- Main link between shoulder and elbow of a robot arm.
- Each end fits over an aluminium flange: spigot Ø83.88, 25 long. The flanges' shoulders are 285 apart.
- M4 cap screws stand round each end on Ø102, with heads 7 across; a key must reach them past the link.
- An elastic cover at each end grips the link with a lip of Ø87.1 when free, made to stretch by 1 to 3%.
- Wires run inside.
- Worst load: 263 N m of bending, in an emergency stop.
- Stiffness: 49 N at the tool, 893 from the near end, may add 0.2 of sag there.
- 2,000 a year; visible, often knocked.

Stiffness decides, so the metal belongs as far out as the screws allow. Their heads begin at Ø95, and the covers want Ø88 to 89.7. Stock tube of Ø88.9 fits both. With a 3 mm wall in 6061-T6 it adds 0.15 of sag at the tool.

I saw it, face it to 285 and bore both ends to Ø84 for 26. The spigot then has 0.06 of glue all round and 1 mm of relief at its end. The wall there is 2.45, the weakest section, and sees 263,000 / 14,000 = 19 MPa. The glue sees about 1.9 MPa in shear over the 25 mm lap.

The bore is chamfered by 0.5, so the spigot doesn't scrape off its glue. One fine line, 0.2 deep, runs round the outside, which is painted.

The part in CadQuery (millimetres):

```python
"""Upper arm tube."""

import cadquery as cq

UPPER_ARM = 425  # J2 to J3
LEAD_IN = 0.5  # chamfer on bores and spigots
EDGE = 0.3  # broken edge
LINE_W, LINE_DEPTH = 0.5, 0.2  # fine lines round the tubes
PORT = 65  # axis to the port's face
ARM_D = 88.9
ARM_WALL, ARM_SEAT = 3, 84
ARM_LINES = (124,)  # from the shoulder end
ARM_FLANGE_T = 5
LAP = 25  # length of the bonded joints
ARM_TUBE_L = UPPER_ARM - 2 * (PORT + ARM_FLANGE_T)


def ring(r0, r1, z0, z1):
    return cq.Workplane("XY", origin=(0, 0, z0)).circle(r1).circle(r0).extrude(z1 - z0)


tube = ring(ARM_D / 2 - ARM_WALL, ARM_D / 2, 0, ARM_TUBE_L)
for z in (0, ARM_TUBE_L - LAP - 1):
    tube = tube.cut(cq.Workplane("XY", origin=(0, 0, z)).circle(ARM_SEAT / 2).extrude(LAP + 1))

tube = tube.faces("<Z or >Z").edges(cq.selectors.RadiusNthSelector(0)).chamfer(LEAD_IN)
tube = tube.faces("<Z or >Z").edges(cq.selectors.RadiusNthSelector(-1)).chamfer(EDGE)

for z in ARM_LINES:
    tube = tube.cut(ring(ARM_D / 2 - LINE_DEPTH, ARM_D, z, z + LINE_W))

result = tube
```
